Needed 100,000 times a year, this is the front half of a small drone's camera case, which tilts 90° downward between two cheeks. From the middle of the tilt axis (x along it, y negative forward), the cheeks' faces stand at x ±13.1 with 7.8 mm bearing bores, 1.65 mm deep, with 16 mm clear round the axis, but 10 behind; the rear half joins at y 0, over 25.4 x 19.4 mm, with 1.4 mm screws at x, z (6.5, 5.9) and (-7.5, -5.9) and 1.16 mm pegs, 2 mm long, at (6.5, -5.9) and (-7.5, 5.9). Inside go an 8 x 8 mm camera module, with a 6.4 mm lens barrel at x -4.4 and an 8.4 x 8.4 mm board across its back from y -3 to -2, and a servo filling x 0.1 to 10.3, y -10.4 to 3.1 and 6.2 mm of height, whose 5.4 mm snout leaves along the axis; a black pane, 21.4 x 15.2 x 0.5 mm, finishes the face.

With the case split on its tilt axis, each half carries half of both trunnions, and an ABS mould forms them without a slide. The rings are 7.6 mm outside, for 0.2 mm of play in the cheeks. Their 5.6 mm bore passes the servo's snout on one side and leaves the other free for leads.

Walls are 1.0 mm. The face lies 11.5 mm ahead of the axis, and its corners stay inside the 16 mm circle as it tilts. A recess 0.5 mm deep sets the pane flush, with 0.2 mm of gap round it.

That puts the inner wall at y -10.0, while the servo reaches -10.4. A window in the wall therefore takes the servo's tail and holds it, and the pane hides it.

Two ribs keep the camera module level. The four bosses for screws and pegs are tied to the walls, because they're slender and stand up to 10 mm long.

The part in CadQuery (millimetres):

```python
"""Camera front."""

import math
import cadquery as cq

WALL = 1.0  # mouldings
RIB_DRAFT = 0.7  # degrees
RUN = 0.2
CAMERA_HALF, CAMERA_R, CAMERA_FACE = 12.7, 9.7, -11.5
FACE_SIZE, FACE_R, FACE_BEVEL, LENS_X = (23.2, 17), 3.8, 0.5, -4.4
PANE_T, PANE_RIM, PANE_GAP, LENS_D = 0.5, 0.7, 0.2, 6.8
PANE_SIZE, PANE_R = [v - 2 * (PANE_RIM + PANE_GAP) for v in FACE_SIZE], FACE_R - PANE_RIM
RING_D, RING_BORE, RING_END = 7.6, 5.6, 14.5  # camera trunnions
SERVO = (0.1, 10.3, -10.4, 3.1, 6.2)  # x from, x to, y from, y to, thickness: the 13.5 x 6.2 sub-micro size
CAMERA_SCREWS, CAMERA_PEGS = [(6.5, 5.9), (-7.5, -5.9)], [(6.5, -5.9), (-7.5, 5.9)]  # x, z
PEG_D = 1.3
MODULE_SIZE = 8
SMALL = dict(pilot=1.1, boss=3)


def rounded(w, h, r):
    return cq.Sketch().rect(w, h).vertices().fillet(r)


def camera_front_form(t=0.0):
    """The camera's box ahead of its tilt axis, bevelled round its face."""
    w, h = (v + 2 * FACE_BEVEL for v in FACE_SIZE)
    rows = [(t, 2 * CAMERA_HALF, 2 * CAMERA_R, 1.5), (CAMERA_FACE + max((PANE_T + WALL) * t / WALL, FACE_BEVEL), w, h, FACE_R + FACE_BEVEL)]
    rows += [] if t else [(CAMERA_FACE, *FACE_SIZE, FACE_R)]
    sections = [rounded(a - 2 * t, b - 2 * t, r - t).moved(cq.Location(cq.Vector(0, 0, -y))) for y, a, b, r in rows]
    return cq.Workplane("XZ").placeSketch(*sections).loft(ruled=True)


def spread(length):
    """What draft adds to each side over this length."""
    return length * math.tan(math.radians(RIB_DRAFT))


def endwise(x0, x1, z0, z1, root, tip):
    """A rib that is drawn along y, of these sizes at its tip."""
    length = tip - root
    return (
        cq.Workplane("ZX", origin=((x0 + x1) / 2, root, (z0 + z1) / 2))
        .rect(abs(z1 - z0) + 2 * spread(length), abs(x1 - x0) + 2 * spread(length))
        .extrude(length, taper=RIB_DRAFT)
    )


root, posts, half = CAMERA_FACE + PANE_T + WALL / 2, CAMERA_SCREWS + CAMERA_PEGS, MODULE_SIZE / 2

# half of each trunnion ring
rings = (
    cq.Workplane("YZ", origin=(CAMERA_HALF - 0.8, 0, 0))
    .moveTo(0, -RING_D / 2)
    .threePointArc((-RING_D / 2, 0), (0, RING_D / 2))
    .close()
    .extrude(RING_END - CAMERA_HALF + 0.8)
    .mirror("YZ", union=True)
)
bores = cq.Workplane("YZ").circle(RING_BORE / 2).extrude(RING_END + 1, both=True)
bosses = (
    cq.Workplane("ZX", origin=(0, root, 0))
    .pushPoints([(z, x) for x, z in posts])
    .circle((SMALL["boss"] + 0.2) / 2 + spread(-root))
    .extrude(-root, taper=RIB_DRAFT)
)

front = camera_front_form().cut(camera_front_form(WALL)).union(rings).union(bosses)
for x, z in posts:  # ties from the bosses to the wall
    tie = endwise(x - 0.5, x + 0.5, z, math.copysign(CAMERA_R, z), root, -0.5)
    front = front.union(tie.intersect(camera_front_form(WALL / 2)))
for s in (1, -1):  # they keep the camera module level
    front = front.union(endwise(LENS_X - half + 0.5, LENS_X + half - 0.5, s * (half + 0.1), s * (half + 1.2), root, -3.2))

front = front.cut(bores)
for points, d in ((CAMERA_SCREWS, SMALL["pilot"]), (CAMERA_PEGS, PEG_D)):
    front = front.cut(cq.Workplane("XZ").pushPoints(points).circle(d / 2).extrude(7))

face = cq.Workplane("XZ", origin=(0, CAMERA_FACE, 0))
pane = face.placeSketch(rounded(*(v + 2 * PANE_GAP for v in PANE_SIZE), PANE_R)).extrude(-PANE_T)
# the lens, and a window that holds the servo's tail
lens = face.moveTo(LENS_X, 0).circle(LENS_D / 2 - 0.1).extrude(-PANE_T - WALL)
window = (
    cq.Workplane("XZ", origin=((SERVO[0] + SERVO[1]) / 2, CAMERA_FACE, 0))
    .rect(SERVO[1] - SERVO[0] + RUN, SERVO[4] + RUN)
    .extrude(-PANE_T - WALL)
)

result = front.cut(pane).cut(lens).cut(window)
```
